On the end of a ball screw sits a belt pulley, held by a clamping bush. The bush grips anywhere on the shaft, so a distance piece has to set its place. Lengths are from the outer face of the end block.

- The shaft is 8 mm; its shoulder, 10 mm across, lies 1 mm inside the face.
- The bush, 14 mm outside, must start 6 mm outside the face.
- A locknut 18 mm across ends 2 mm inside the face. The piece must not touch it.
- It passes through a fixed ring with a 20 mm bore.
- It turns with the shaft at 6,780 rpm. Torque goes through the bush, so it only takes the push while the bush is tightened.
- It is slid on by hand. 1,500 a year.

The length follows from the two faces: 1 + 6 = 7 mm. All else is a plain ring, turned from 6061-T6 bar in one go. Aluminium is enough, since no torque passes through it.

The bore is 8.1 mm, which slides on by hand and at 6,780 rpm lets the ring sit at most 0.05 mm off centre.

I make it 12 mm outside. That covers the 10 mm shoulder fully, stays within the 14 mm bush, and clears the fixed ring by 4 mm all round. The shoulder stands 1 mm proud of the locknut, so the ring ends short of the nut even though it is wider than the shoulder. The outer edges are broken by 0.3 mm.

The model, in CadQuery:

```python
"""Screw spacer. Its end on z = 0 meets the shaft's shoulder, 1 mm inside the end block's outer face; Z points outward."""

import cadquery as cq

FINE = 1  # pitch of the fine threads
LEAD_IN = 0.3
JOURNAL_D = 8
FIXED_BEARING = (10, 26, 16)  # a matched pair of size 7000
LOCKNUT_H = 8
BLOCK_L = 32.5
BEARING_AT = 6.5
PULLEY_AT = 5.5
BEAD_H = 0.5
BUSH_AT = PULLEY_AT + BEAD_H
SPACER_D, SPACER_PLAY = 12, 0.1  # sets a pulley off its shaft's shoulder
JOURNAL_SHOULDER = BLOCK_L - BEARING_AT - FIXED_BEARING[2] - LOCKNUT_H - FINE  # depth inside the end block's outer face
SCREW_SPACER = (JOURNAL_D, BUSH_AT + JOURNAL_SHOULDER)


def spacer(shaft_d, length):
    return (
        cq.Workplane("XY")
        .circle(SPACER_D / 2)
        .extrude(length)
        .edges("%CIRCLE")
        .chamfer(LEAD_IN)
        .faces(">Z")
        .workplane()
        .hole(shaft_d + SPACER_PLAY)
    )


result = spacer(*SCREW_SPACER)
```
